- The pivot on which a folding propeller blade swings; it holds the blade against its own pull in flight.
- Datum: the hub's flat pad, z up. Below it the hub has a seat 8 mm across and 3 mm deep, then an M5 thread. The motor's crown lies 8 mm under the seat's floor.
- Above the pad come a 1.6 mm washer, the blade's eye (6.2 mm thick, 8.15 mm bore), another 1.6 mm washer, a wave washer in a 0.7 mm gap, and a top plate 2.28 mm thick with an 8 mm hole.
- The blade must stay free to swing when the pivot is tight.
- Blade: about 41 g, centre of mass 133 mm from the rotor's axis, up to 6,200 rpm.
- Pesticide mist, rinsing.
- 36,000 a year.

At 6,200 rpm, or 649 rad/s, the blade pulls with 0.041 x 0.133 x 649² = about 2.3 kN. Hub seat and top plate lie almost equally far from the eye, so each takes about half. A shoulder of 7.94 mm then bends at roughly 110 MPa.

The shoulder is 15.38 mm long: 3 mm of seat, 10.1 mm of washers and eye, and the 2.28 mm plate. It tightens on the seat's floor, so the torque never squeezes the blade; the wave washer alone sets the friction.

Below it is an M5 end 7.5 mm long, with a relief so that the shoulder can seat. It stops 0.5 mm short of the motor's crown. Medium thread locker keeps it from shaking loose, since a lost bolt throws the blade. The 12 mm head covers the plate's hole and has a 4 mm hexagon socket.

Stainless 304 resists the mist. At 36,000 a year the bolt is cold-headed and its thread rolled.

The model, in build123d:

```python
"""Blade bolt. z points up from the underside of the head, which lies 12.38 mm above the hub's pad."""

from build123d import *

PIN_D = 6
PIN_SOCKET = (4, 2.5)
PIN_RELIEF = (4, 1.2)
BOLT_THREAD = 7.5
HUB_PAD = 56
HUB_PLATE_T = 2.28
BOLT_D = 8
BOLT_PILOT = 3
WAVE_GAP = 0.7
EYE_T = 6.2
WASHER_T = 1.6
HUB_PLATE_Z = HUB_PAD + 2 * WASHER_T + EYE_T + WAVE_GAP
BOLT_GRIP = HUB_PLATE_Z + HUB_PLATE_T - HUB_PAD + BOLT_PILOT


def rectangle(x0, x1, y0, y1):
    return [(x0, y0), (x1, y0), (x1, y1), (x0, y1)]


def turned(profile, on=Plane.XY):
    """A solid of revolution from (diameter, height) points."""
    outline = Wire.make_polygon([on.from_local_coords((d / 2, 0, z)) for d, z in profile])
    return Solid.revolve(Face(outline), 360, Axis(on.origin, on.z_dir))


def shoulder_profile(d, grip, thread):
    """A shoulder bolt under its head: the shoulder with running clearance, and an M5 end."""
    end = [(0, -grip - thread), (4.2, -grip - thread), (5, 0.4 - grip - thread), (5, -grip)]
    return [*end, (d - 0.06, -grip), (d - 0.06, 0), (d + 4, 0), (d + 4, 3), (d + 3, 3.5), (0, 3.5)]


d = BOLT_D
grip = BOLT_GRIP
thread = BOLT_THREAD

with BuildPart() as bolt:
    add(turned(shoulder_profile(d, grip, thread)))
    add(turned(rectangle(PIN_RELIEF[0], PIN_D, -grip - PIN_RELIEF[1], -grip)), mode=Mode.SUBTRACT)
    with BuildSketch(bolt.faces().sort_by(Axis.Z)[-1]):
        RegularPolygon(PIN_SOCKET[0] / 2, 6, major_radius=False)
    extrude(amount=-PIN_SOCKET[1], mode=Mode.SUBTRACT)

result = bolt.part
```
